Square steel beams slide in and out of steel sleeves to change a crawler's width. A pad on each of a beam's four faces carries the load near its root. We need 1,600 pads a year.

Distances run from the collar at the beam's root toward its free end.
- The beam's face is 100 mm wide, with corners of 16 mm radius. It has M6 threads on its middle line at 108, 173 and 238 mm, through an 8 mm wall.
- The collar has a 6 mm weld fillet.
- With the beam centred, the sleeve leaves 10.75 mm over its top and bottom, and 12.75 mm at its sides, where a 2 mm shim lies on the beam.
- Drawn in, the whole pad lies in the sleeve. At full reach, the sleeve's mouth lies at 200 mm and presses with 32 kN.
- The free end enters the sleeve first at assembly.
- Under the beam, a stop block on its face and a stop bolt in the sleeve's floor each stand 8 mm high. Both always lie beyond the pad, toward the free end.
- Travel is 200 mm at up to 30 mm/s, in mud, from -20 to 50 °C. Grease may be missing.

Running without grease rules out steel on steel, which would gall. Acetal slides dry and can't score the sleeve. The pad is sawn from bar, drilled and countersunk.

It is 60 mm wide, inside the beam's 68 mm flat, and 10 mm thick, which leaves 0.75 mm of play on each side. It starts 8 mm from the collar, clear of the weld, and is 250 mm long. At full reach 58 mm therefore stays inside the mouth.

The leading end is bevelled at 45 degrees over the full thickness to find its way into the sleeve. That leaves 48 mm of sliding face. Less one countersink it is about 2,600 mm², so 32 kN makes 12 MPa, against the 20 I allow.

The countersinks are 19 mm wide, so that M6 heads sink 2.8 mm below the face. That is the wear a top or side pad can take before steel touches steel. Under the beam I allow 2 mm, as the 8 mm stops can rub first.

The model, in FreeCAD:

```python
"""Wear strip. x = 0 is its middle, 133 mm from the collar, and +x points toward the collar; z = 0 is its sliding face."""

import FreeCAD as App
import Part
from FreeCAD import Vector

STRIP_W = 60
STRIP_T = 10
STRIP_SINK = 19
ROOT = 0
STRIP_L = (250, 80)
STRIP_SCREWS = ((-105, -40, 25), (-12, 22))
which = ROOT

half_l = STRIP_L[which] / 2
profile = Part.makePolygon([
    Vector(-half_l, -STRIP_W / 2, -STRIP_T),
    Vector(half_l, -STRIP_W / 2, -STRIP_T),
    Vector(half_l, -STRIP_W / 2, 0),
    Vector(-half_l + STRIP_T, -STRIP_W / 2, 0),
    Vector(-half_l, -STRIP_W / 2, -STRIP_T),
])
strip = Part.Face(profile).extrude(Vector(0, STRIP_W, 0))

for x in STRIP_SCREWS[which]:
    hole = Part.makeCylinder(6.6 / 2, STRIP_T, Vector(x, 0, -STRIP_T))
    # 90 degree countersink: as deep as its radius
    sink = Part.makeCone(0, STRIP_SINK / 2, STRIP_SINK / 2, Vector(x, 0, -STRIP_SINK / 2))
    strip = strip.cut(hole).cut(sink)

result = strip
Part.show(result)
```
